A 45 g carrier with two telescopes hangs from a spectacle front by this piece, on two swinging side links. y is measured back from the front's face (forward is negative), z up.

- The front has a flat seat at y 0.4, leaning 0.6°, with pilots for 2.2 × 6.5 mm screws (4.2 mm heads) at x ±3.9, z 33.9.
- A sprue stub stands on the seat between them.
- A rubber tongue's pocket, x ±3.1 and up to z 30.8, must be covered from z 27.3.
- The links' inner faces are 4.6 mm apart, on an M2 pivot at y −12.9, z 24.4. Their ends are R3.4. Stubs 3.6 mm wide fill the space between them from 3.6 mm off the pivot.
- The links swing from 14° forward of upright, through 149°, to 17° forward of straight down, and must stop there.
- Flipped up, a knob comes to rest near y −2, z 38.
- Load: 5 N, up to 53 mm from the pivot. 30,000 a year.

The worst push gives 5 × 53 = 265 N mm at the pivot, and the links' clamp must not squeeze the piece thin. That calls for stiffness, so it is moulded in PA6 with 30% glass.

A plate 14 mm wide and 3.8 mm thick covers the seat from z 27.3 to 38.3. It closes the tongue's pocket, and its top edge takes the knob. The screw heads are sunk to leave 2 mm of plate under them. A well 0.7 mm deep in the back clears the sprue stub.

From the plate's lower edge a foot runs forward to y −8.2, which is 1.3 mm behind the links' ends. Only a 4.6 mm lug goes on between the links, with a 2.2 mm hole for the pivot. Its neck has two faces, placed where the links' stubs arrive at each end of the swing, so the stop needs no extra piece. A 4 mm fillet joins foot and plate.

CAD program (CadQuery, mm):

```python
"""Bracket."""

import math
import cadquery as cq

DRAFT = 0.6
SLOPE = math.tan(math.radians(DRAFT))
SEAT_Y = 0.4
BRACKET_W, BRACKET_T, BRACKET_TOP, BRACKET_LOW = 14, 3.8, 38.3, 27.3
FOOT_Y, FOOT_TOP = -8.2, 29.3  # the foot ends behind the links
FIX_X, FIX_Z, FIX_SEAT = 3.9, 33.9, 2
WELL_D, WELL_DEEP = 3.4, 0.7  # well in the bracket's back, over the vestige of the front's sprue
TAP_D = 2.2
TAP_HEAD = 4.2
LINK_R = 3.4
LUG_W = 4.6
LINK_L, LINK_LEAN, WAIST = 13, 15, 3.6
STUB_PLAY, STOP_R = 0.2, 4.8  # the links' stubs meet the lug's neck
PIVOT_HOLE = 2.2
SWING_RANGE = (-148, 1)
BRIDGE_Y, BRIDGE_Z, DECLINE = -27, 32.2, 15
TILT_Y = 11.6
TILT_Z = 1.8
BRIDGE = cq.Location((0, BRIDGE_Y, BRIDGE_Z), (DECLINE, 0, 0))
TILT_AT = (BRIDGE * cq.Location((0, TILT_Y, TILT_Z))).toTuple()[0]
LINK = cq.Location(TILT_AT, (LINK_LEAN, 0, 0))
SWING_AT = (LINK * cq.Location((0, 0, -LINK_L))).toTuple()[0]


def stub_corner(angle):
    """How far the corner of a link's stub lies beside its pivot, when the link leans away by that angle."""
    return WAIST / 2 * math.cos(math.radians(angle)) - (LINK_R + STUB_PLAY) * math.sin(math.radians(angle))


def make_bracket():
    face, (_, y, z) = SEAT_Y - BRACKET_T, SWING_AT
    upper, lower = y + stub_corner(LINK_LEAN - SWING_RANGE[1]), y + stub_corner(180 - LINK_LEAN + SWING_RANGE[0])
    side = (
        cq.Workplane("YZ", origin=(-BRACKET_W, 0, 0))
        .polyline([
            (SEAT_Y + (FIX_Z - BRACKET_LOW) * SLOPE, BRACKET_LOW),
            (SEAT_Y - (BRACKET_TOP - FIX_Z) * SLOPE, BRACKET_TOP),
            (face + 0.15, BRACKET_TOP),
            (face, FOOT_TOP),
            (FOOT_Y, FOOT_TOP),
            (FOOT_Y, BRACKET_LOW),
        ])
        .close()
        .extrude(2 * BRACKET_W)
        .edges(cq.selectors.NearestToPointSelector((0, face, FOOT_TOP)))
        .fillet(4)
        .edges(cq.selectors.NearestToPointSelector((0, face + 0.15, BRACKET_TOP)))
        .fillet(0.5)
    )
    rear = (
        cq.Workplane("XZ", origin=(0, SEAT_Y + 1, 0))
        .polyline([
            (-BRACKET_W / 2, BRACKET_LOW),
            (-BRACKET_W / 2 + 0.15, BRACKET_TOP),
            (BRACKET_W / 2 - 0.15, BRACKET_TOP),
            (BRACKET_W / 2, BRACKET_LOW),
        ])
        .close()
        .extrude(20)
        .edges("|Y")
        .edges(">Z")
        .fillet(0.8)
    )
    # lug, and its neck with the two faces that end the swing
    lug = (
        cq.Workplane("YZ", origin=(-LUG_W / 2, 0, 0))
        .polyline([
            (lower, z - STOP_R),
            (y + LINK_R, z - STOP_R),
            (face - 2, BRACKET_LOW),
            (face - 2, FOOT_TOP),
            (upper, FOOT_TOP),
            (upper, z),
            (lower, z),
        ])
        .close()
        .extrude(LUG_W)
        .moveTo(y, z)
        .circle(LINK_R)
        .extrude(LUG_W)
        .moveTo(y, z)
        .circle(PIVOT_HOLE / 2)
        .cutBlind(LUG_W)
    )
    well = (
        cq.Workplane("XZ", origin=(0, SEAT_Y - WELL_DEEP, FIX_Z))
        .circle(WELL_D / 2)
        .extrude(-2 * WELL_DEEP)
    )
    return (
        side.intersect(rear)
        .union(lug)
        .copyWorkplane(cq.Workplane("XZ", origin=(0, FOOT_Y, FIX_Z)))
        .rarray(2 * FIX_X, 1, 2, 1)
        .cboreHole(TAP_D + 0.2, TAP_HEAD + 0.2, SEAT_Y - FIX_SEAT - FOOT_Y)
        .cut(well)
    )


result = make_bracket()
```
